Panels in a steel mill hold rows of the same contactor, and the electrician has to tell them apart. This part is the blank field on which the user writes the circuit's name.

- It goes on the outside of the arc chute, on a smooth moulded face that is flat over 80 × 35 mm.
- At least 60 × 20 mm must be free for writing.
- It has to stay on through warmth, dust, vibration and wiping.
- It must not conduct, since an arc burns behind the wall.
- 2,000 a year.

Polyester film answers the main points: it insulates, takes a marker and stands warmth and wiping better than paper. It is glued on, so no screw has to enter the chute's wall.

The size is 68 × 25 mm. That exceeds the writing field asked for and leaves 6 mm at each end and 5 mm above and below on the flat face, enough for placing it by hand. At 0.2 mm the film is thin enough to lie close to the moulding and offers little edge to catch a cloth. The corners are rounded by 2 mm, because a sharp corner is where a label starts to peel. A simple die cuts the outline in one stroke.

The part in build123d (millimetres):

```python
"""Label."""

from build123d import *

LABEL_SIZE = (68, 25)
LABEL_T = 0.2

with BuildPart() as label:
    with BuildSketch():
        RectangleRounded(*LABEL_SIZE, 2)
    extrude(amount=LABEL_T)

result = label.part
```
